Please design the top half of a 50 g toy quadcopter's body. Datum: rotor centre, floor at z = 0, nose to +x, mm.

- It meets the lower shell at z = 30, on an oval about 63 x 44 with four arms 6.6 wide at 21.5° to x and pods 13.5 across.
- 1.4 screws come up from below to z = 33.3 at (±25.7, ±31.6), (0, ±25.2) and (19.9, ±10.1).
- Motors 7 across stand at (±35, ±35), tops at z = 38.75, and need cooling air. Propeller hubs, 3.5 across, start at z = 39.7; blades sweep above z = 41.
- The lower shell's 1.55 holes lie 7.7 diagonally outward of each motor.
- The canopy sits at z = 35. Its hooks catch at z = 32.35, (-18.2, ±11.5) and (15.6, ±11.5); its 1.5 pin enters at (-26, 0).
- A 32 x 20 circuit board rises through the top; another, at x = 21, needs holding down at z = 33.
- The seam also closes on a camera ring's 6.2 neck, behind x = 28.8, and a 1.2 cable at (-16.8, 21.8).

Walls about 1 mm; 100,000 a year.

The shell must cap four motors, take eight screws and leave the middle open for a board. I mould it in ABS, which takes thread-forming screws and suits the volume.

The deck is at z = 35. A 41 x 23 mm hatch lets the board through, and four lips under its edge hold the canopy's hooks with 0.15 mm of play.

Each pod is a cap over its motor. Three ribs centre the can with about 0.05 mm of play, and the ceiling is 0.2 mm above it, so the can cannot jump out in a crash. The mouth is 4.4 mm wide round the 3.5 mm hub. Three windows in each shoulder and three slots in each arm pass air. The windows lean 3° where cavity and core meet, so the tool needs no slides for them.

The screw bosses are about 3 mm across with 1.1 mm pilots, which leaves roughly 2.6 mm of full thread. Four 1.2 mm pins drop into the lower shell's holes and line up the pods.

The model, in FreeCAD:

```python
"""Upper shell."""

import math
import FreeCAD as App
import Part
from FreeCAD import Vector

PITCH = 70  # motor to motor, both ways
WALL = 1.0
DRAFT, SHUT_OFF = 1, 3  # lean of walls, and of the windows where the mould halves meet
SEAM = 30
DECK = 35
EDGE = 0.35  # broken edge round the deck
EGG_X, EGG_A, EGG_B, EGG_BLUNT = -3.9, 29.6, 20.3, 0.12  # canopy outline: middle, half length, half width, bluntness of the nose
ARM_ANGLE = 21.5
WAIST_R = 43  # bow between two arms, on their centre line
DECK_PLAN = (0.9, 3.0, 0.2, 3.4)
SEAM_PLAN = (1.8, 3.7, -2.9, 2.3)
NOSE_X, NOSE_SIDE = 28.8, 9.4  # camera block: front face, width and height
VENT_W, VENT_PITCH = 1.0, 2.4
TOP_VENT = 12
RIDGE_X, RIDGE_Y, RIDGE_HIGH, RIDGE_SPLAY = 5, 23.9, 0.3, 10  # trim ridges on the waist
DIMPLE_Y, DIMPLE_D = 25, 0.9  # in the middle ridge
POD_R, SHOULDER_R, SHOULDER_Z, SHOULDER_BLEND = 6.75, 6.4, 35.2, 0.4
POD_BOW = 60  # radius of the pod's bulging side
CAP_R, CAP_Z, RING_R, RING_Z, MOUTH_R = 5.55, 39.9, 2.95, 40.3, 2.2
WINDOW_W, WINDOW_Z = 3.5, 33.3
LUG_AT, LUG_W, LUG_TOP = 7.7, 3.4, 31.8
LUG_PIN = 1.2
MOTOR_D = 7
SCREW_L = 5
PILOT_D = 1.1
BOSS_D = 2.9
SCREW_SEAT = 28.3  # leaves 2.6 of full thread, nearly two diameters, in the upper boss
ARM_SCREW, WAIST_SCREW, NOSE_SCREW = (25.7, 31.6), (0, 25.2), (19.9, 10.1)
SHELL_SCREWS = [(i * ARM_SCREW[0], j * ARM_SCREW[1]) for i in (1, -1) for j in (1, -1)] + [(x, j * y) for x, y in (WAIST_SCREW, NOSE_SCREW) for j in (1, -1)]
HATCH_REAR, HATCH_FRONT, HATCH_HALF = -23, 18, 11.5
HOOK_X = (-18.2, 15.6)
HOOK_W = 2.8
HOOK_Z = 32.35
CANOPY_PIN_X, CANOPY_PIN = -26, 1.5
NECK_D = 6.2
ANTENNA_ROOT = (-16.8, 21.8, SEAM)
STUB_D, STUB_L = 1.2, 8.5
CONTACT_X = 20.6
CONTACT_Z = (24.4, 33)
HALF = PITCH / 2
ORIGIN, X, Y, Z = Vector(0, 0, 0), Vector(1, 0, 0), Vector(0, 1, 0), Vector(0, 0, 1)
POD = (HALF, HALF, 45)  # front left pod: x, y and turn; its x points outward along the diagonal
ARM = App.Placement(Vector(HALF, HALF, 0), App.Rotation(Z, ARM_ANGLE))  # front left arm; -x runs toward the body


def egg_point(t, grow=0.0):
    return Vector(EGG_X + (EGG_A + grow) * math.cos(t), (EGG_B + grow) * math.sin(t) * (1 + EGG_BLUNT * math.cos(t)), 0)


def egg_tangent(t, grow=0.0):
    return (egg_point(t + 1e-4, grow) - egg_point(t - 1e-4, grow)).normalize()


def arm_point(along, across, z=0.0, sx=1, sy=1):
    """A point of an arm: along from the motor toward the body, across toward the outside."""
    p = ARM.multVec(Vector(-along, across, z))
    return Vector(sx * p.x, sy * p.y, p.z)


def plan(z, grow, outer, inner, armpit):
    """The outline of body and arms at height z."""
    across = arm_point(0, 1) - arm_point(0, 0)
    corners = {}
    for sx in (1, -1):  # the armpit's arc touches the egg and the arm's inner edge
        normal, on_edge = Vector(sx * across.x, across.y, 0), arm_point(0, inner, 0, sx)
        near, far = math.acos(-EGG_X / EGG_A), math.pi / 2 - sx * 1.2
        for _ in range(40):
            t = (near + far) / 2
            centre = egg_point(t, grow) + egg_tangent(t, grow).cross(Z) * armpit
            near, far = (t, far) if (on_edge - centre).dot(normal) < armpit else (near, t)
        corners[sx] = (t, centre - Vector(sx * armpit, 0, 0), centre + normal * armpit)
    bow = WAIST_R - outer
    bow_centre = Vector(0, HALF - HALF * math.tan(math.radians(ARM_ANGLE)) + WAIST_R / across.y, 0)
    edges = []
    for sx, (t, apex, touch) in corners.items():
        steps = [t * k / 6 if sx > 0 else math.pi + (t - math.pi) * k / 6 for k in range(-6, 7)]
        curve = Part.BSplineCurve()
        curve.interpolate(Points=[egg_point(s, grow) for s in steps],
                          InitialTangent=egg_tangent(steps[0], grow) * sx,
                          FinalTangent=egg_tangent(steps[-1], grow) * sx)
        edges.append(curve.toShape())
        for sy in (1, -1):
            side = lambda p: Vector(p.x, sy * p.y, 0)
            edges.append(Part.Arc(side(egg_point(t, grow)), side(apex), side(touch)).toShape())
            edges += Part.makePolygon([side(touch), arm_point(0, inner, 0, sx, sy), arm_point(0, outer, 0, sx, sy),
                                       side(bow_centre - Vector(sx * across.x, across.y, 0) * bow)]).Edges
    for sy in (1, -1):
        edges.append(Part.Arc(*[Vector(k * across.x * bow, sy * (bow_centre.y - (across.y if k else 1) * bow), 0) for k in (-1, 0, 1)]).toShape())
    return Part.Wire(Part.sortEdges(edges)[0]).translated(Vector(0, 0, z))


def level(z, inset=0.0):
    """The plan at height z of the wall that leans from the seam to the deck, moved in by inset."""
    f = (z - SEAM) / (DECK - SEAM)
    grow, outer, inner, armpit = (a + (b - a) * f for a, b in zip(SEAM_PLAN, DECK_PLAN))
    slant = math.hypot(1, (DECK_PLAN[2] - SEAM_PLAN[2]) / (DECK - SEAM))
    return plan(z, grow - inset * 1.02, outer - inset * 1.02, inner + inset * slant, armpit + inset)


def hull():
    """Body and arms between the seam and the deck."""
    return Part.makeLoft([level(SEAM), level(DECK - EDGE), level(DECK, EDGE * 0.7)], True, True)


def hull_room():
    return Part.makeLoft([level(SEAM, WALL), level(DECK - WALL, WALL)], True, True)


def block(x0, x1, y0, y1, z0, z1, taper=0.0, radius=0.0):
    """A block that stands on z0 and narrows toward z1."""
    lean = (z1 - z0) * math.tan(math.radians(taper))
    outlines = []
    for z, i in ((z0, 0), (z1, lean)):
        corners = [Vector(x0 + i, y0 + i, z), Vector(x1 - i, y0 + i, z), Vector(x1 - i, y1 - i, z), Vector(x0 + i, y1 - i, z)]
        outlines.append(Part.makePolygon(corners + corners[:1]))
    solid = Part.makeLoft(outlines, True, True)
    if radius:
        solid = solid.makeFillet(radius, [e for e in solid.Edges if e.BoundBox.ZLength > 0.1])
    return solid


def peg(x, y, d, z0, z1, taper=DRAFT):
    """A round boss or pin, d across at z0, that narrows toward z1."""
    high = abs(z1 - z0)
    return Part.makeCone(d / 2, d / 2 - high * math.tan(math.radians(taper)), high, Vector(x, y, z0), Vector(0, 0, z1 - z0))


def slot(long, wide, z0, z1, taper=0.0):
    """A bar with round ends along x, long and wide overall at z0, that narrows toward z1."""
    a = (long - wide) / 2
    outlines = []
    for z, r in ((z0, wide / 2), (z1, wide / 2 - (z1 - z0) * math.tan(math.radians(taper)))):
        outlines.append(Part.Wire([
            Part.LineSegment(Vector(-a, -r, z), Vector(a, -r, z)).toShape(),
            Part.Arc(Vector(a, -r, z), Vector(a + r, 0, z), Vector(a, r, z)).toShape(),
            Part.LineSegment(Vector(a, r, z), Vector(-a, r, z)).toShape(),
            Part.Arc(Vector(-a, r, z), Vector(-a - r, 0, z), Vector(-a, -r, z)).toShape(),
        ]))
    return Part.makeLoft(outlines, True, True)


def profile(points):
    """A face in the XZ plane."""
    corners = [Vector(x, 0, z) for x, z in points]
    return Part.Face(Part.makePolygon(corners + corners[:1]))


def four(shape, x, y, turn):
    """A feature of the front left corner, symmetric about its own x axis, in all four corners."""
    corners = ((1, 1, turn), (1, -1, -turn), (-1, 1, 180 - turn), (-1, -1, 180 + turn))
    return [shape.rotated(ORIGIN, Z, a).translated(Vector(i * x, j * y, 0)) for i, j, a in corners]


def both(shape):
    return [shape, shape.mirror(ORIGIN, Y)]


def nose_block(inset=0.0):
    half = NOSE_SIDE / 2 - inset
    return block(22 + inset, NOSE_X - inset, -half, half, SEAM, SEAM + half, DRAFT)


def seam_ports():
    """Half of the bezel's seat and of the antenna's notch."""
    seat = Part.makeCylinder(NECK_D / 2 + 0.05, 2, Vector(NOSE_X - 1.5, 0, SEAM), X)
    notch = Part.makeCylinder(STUB_D / 2 + 0.03, STUB_L, Vector(*ANTENNA_ROOT), X)
    upper = block(-30, NOSE_X + 0.45, -30, 30, SEAM, SEAM + 5, SHUT_OFF)
    return [seat.common(upper), notch.common(upper)]


def ridges(places):
    parts = []
    for x, long in places:
        ridge = slot(long, 1.1, DECK - 0.2, DECK + RIDGE_HIGH, 25)
        turn = 90 - RIDGE_SPLAY * x / RIDGE_X
        parts += [ridge.rotated(ORIGIN, Z, j * turn).translated(Vector(x, j * RIDGE_Y, 0)) for j in (1, -1)]
    return parts


def vents(first, count, near, far, z0, z1):
    """A row of slots across each arm."""
    parts = []
    for k in range(count):
        p = arm_point(first + k * VENT_PITCH, (near + far) / 2)
        parts += four(slot(far - near, VENT_W, z0, z1), p.x, p.y, ARM_ANGLE + 90)
    return parts


def lug(z, edge):
    bar = slot(3 + LUG_W, LUG_W, SEAM, z, DRAFT).translated(Vector(LUG_AT - 1.5, 0, 0))
    return bar.makeFillet(edge, [e for e in bar.Edges if e.CenterOfMass.z > z - 0.01])


def pod_windows():
    window = block(4, 7, -WINDOW_W / 2, WINDOW_W / 2, WINDOW_Z, SHOULDER_Z + 0.1)
    return [window.rotated(ORIGIN, Z, a) for a in (60, 180, 300)]


def pod_outside():
    foot, shoulder = Vector(POD_R, 0, SEAM), Vector(SHOULDER_R, 0, SHOULDER_Z)
    chord = shoulder - foot
    centre = (foot + shoulder) * 0.5 + Vector(-chord.z, 0, chord.x).normalize() * math.sqrt(POD_BOW**2 - (chord.Length / 2)**2)
    # the blend's arc touches the bulging side and the flat shoulder
    blend_z = SHOULDER_Z - SHOULDER_BLEND
    blend = Vector(centre.x + math.sqrt((POD_BOW - SHOULDER_BLEND)**2 - (blend_z - centre.z)**2), 0, blend_z)
    touch = centre + (blend - centre).normalize() * POD_BOW
    top = blend + Vector(0, 0, SHOULDER_BLEND)
    side_mid = centre + (foot + touch - centre * 2).normalize() * POD_BOW
    blend_mid = blend + (touch + top - blend * 2).normalize() * SHOULDER_BLEND
    corners = [(CAP_R, SHOULDER_Z), (CAP_R - 0.1, CAP_Z), (RING_R, CAP_Z), (RING_R - 0.1, RING_Z), (0, RING_Z), (0, SEAM)]
    edges = [Part.Arc(foot, side_mid, touch).toShape(), Part.Arc(touch, blend_mid, top).toShape()]
    edges += Part.makePolygon([top] + [Vector(x, 0, z) for x, z in corners] + [foot]).Edges
    pod = Part.Face(Part.Wire(edges)).revolve(ORIGIN, Z, 360)
    rim = [e for e in pod.Edges if isinstance(e.Curve, Part.Circle) and abs(e.Curve.Radius - (CAP_R - 0.1)) < 1e-5 and abs(e.CenterOfMass.z - CAP_Z) < 0.01]
    pod = pod.makeFillet(1.2, rim)
    return pod.fuse(lug(LUG_TOP, 0.8)).removeSplitter()


def upper_outside():
    shell = hull().fuse(
        four(pod_outside(), *POD)
        + [nose_block()]
        + ridges([(x, 4.8) for x in (-RIDGE_X, 0, RIDGE_X)])
    ).removeSplitter()
    cuts = both(peg(0, DIMPLE_Y, DIMPLE_D, DECK + RIDGE_HIGH + 0.05, DECK, 35))
    cuts += four(Part.makeCompound(pod_windows()), *POD)
    cuts += vents(TOP_VENT, 3, -1.0, 1.4, SEAM + 1, DECK + 1)
    cuts.append(block(HATCH_REAR, HATCH_FRONT, -HATCH_HALF, HATCH_HALF, DECK - 2, DECK + 1, radius=1))
    cuts.append(Part.makeCylinder(CANOPY_PIN / 2 + 0.05, 2, Vector(CANOPY_PIN_X, 0, DECK - 2)))
    return shell.cut(cuts)


def pod_room():
    inside, ceiling = CAP_R - WALL, CAP_Z - WALL + 0.05
    pod = profile([(0, SEAM), (POD_R - WALL + 0.03, SEAM), (CAP_R + 0.13, WINDOW_Z - 0.2), (SHOULDER_R - WALL, SHOULDER_Z - WALL), (inside, SHOULDER_Z - WALL),
                   (inside - 0.1, ceiling - 0.35), (inside - 0.4, ceiling), (MOUTH_R + 0.05, ceiling), (MOUTH_R, RING_Z + 0.5), (0, RING_Z + 0.5)]).revolve(ORIGIN, Z, 360)
    plug = peg(0, 0, 2 * CAP_R + 0.24, WINDOW_Z - 0.1, SHOULDER_Z + 0.2, SHUT_OFF)
    pod = pod.fuse([window.common(plug) for window in pod_windows()]).removeSplitter()
    # rib that centres the motor, with a lead-in
    rib = profile([(MOTOR_D / 2 + 0.04, CAP_Z), (MOTOR_D / 2 + 0.08, SHOULDER_Z + 0.4), (inside + 0.1, SHOULDER_Z - 0.8), (inside + 0.1, CAP_Z)])
    rib = rib.translated(Vector(0, -WALL / 2, 0)).extrude(Vector(0, WALL, 0))
    return pod.cut([rib.rotated(ORIGIN, Z, a) for a in (0, 120, 240)])


def upper_room():
    room = hull_room().fuse(four(pod_room(), *POD) + [nose_block(WALL)] + seam_ports()).removeSplitter()
    room = room.cut([peg(x, y, BOSS_D + 0.15, DECK, SEAM) for x, y in SHELL_SCREWS])
    tip = SCREW_SEAT + SCREW_L
    pilot = profile([(0, SEAM), (PILOT_D / 2 + 0.2, SEAM), (PILOT_D / 2, SEAM + 0.2), (PILOT_D / 2, tip + 0.1), (0.15, tip + 0.6), (0, tip + 0.6)]).revolve(ORIGIN, Z, 360)
    room = room.fuse([pilot.translated(Vector(x, y, 0)) for x, y in SHELL_SCREWS])
    holders = both(block(CONTACT_X - 1, CONTACT_X + 1.8, 5.4, 6.3, CONTACT_Z[1] + 0.25, DECK))  # hold the contact board down
    for x in HOOK_X:  # lips for the canopy's hooks
        holders += both(block(x - HOOK_W / 2, x + HOOK_W / 2, HATCH_HALF, HATCH_HALF + WALL, HOOK_Z + 0.15, DECK))
    return room.cut(holders)


def lug_pins():
    pin = Part.makeCylinder(LUG_PIN / 2, 2, Vector(LUG_AT, 0, SEAM - 2))
    pin = pin.makeChamfer(0.3, [e for e in pin.Edges if e.CenterOfMass.z < SEAM - 1.99])
    return four(pin, *POD)


shell = upper_outside().cut(upper_room())
result = shell.fuse(lug_pins()).removeSplitter()
Part.show(result)
```
